A loose glass plate on a coating machine must not creep to the rear while a film is drawn. Two of these parts hold its rear edge, so 400 are needed a year.

- Datum: the top plane of the bed, z up. The glass edge stands flush with the bed's rear face, from z 2 to z 10, with a 0.5 chamfer.
- The rear face offers two M3 threads, 16 apart, at z −10. The bed's top edge is rounded at 2.4.
- The glass pushes rearward with up to 45 N on each stop.
- For washing, the glass is lifted over the stops by hand and drawn out to the rear. Nothing may rise above its top face, and its edge must not chip.
- Solvents and water.

Glass chips against metal, so this is a flat piece of acetal, which is softer and withstands the solvents. It is laser-cut from 3 mm sheet, 30 × 20, with 3 mm corners, and needs no further work.

The two 3.4 holes lie 5 from the lower edge, so the top comes to z 5. That covers the lowest 3 mm of the glass edge, of which 2.5 is flat. It is enough to hold the plate, and low enough that the glass needs lifting only a little.

The push bends the piece away from the bed, so only the screws hold it, about 14 mm below the push. 45 N × 14 mm on the section through the holes, 23.2 wide and 3 thick, gives 18 MPa, a little over a quarter of acetal's strength.

The part in build123d (millimetres):

```python
"""Glass stop, drawn flat: y points up, and the origin lies midway between the holes, 10 below the top of the bed."""

from build123d import *

M3 = 3
CLEARANCE = {3: 3.4, 4: 4.5, 5: 5.5, 6: 6.6, 8: 9}  # ISO 273, medium
CORNER_R = 3
STOP_W = 30
STOP_H = 20
STOP_T = 3
STOP_PITCH = 16
STOP_FOOT = 5

with BuildPart() as stop:
    with BuildSketch():
        with Locations((0, STOP_H / 2 - STOP_FOOT)):
            RectangleRounded(STOP_W, STOP_H, CORNER_R)
        with GridLocations(STOP_PITCH, 0, 2, 1):
            Circle(CLEARANCE[M3] / 2, mode=Mode.SUBTRACT)
    extrude(amount=STOP_T)

result = stop.part
```
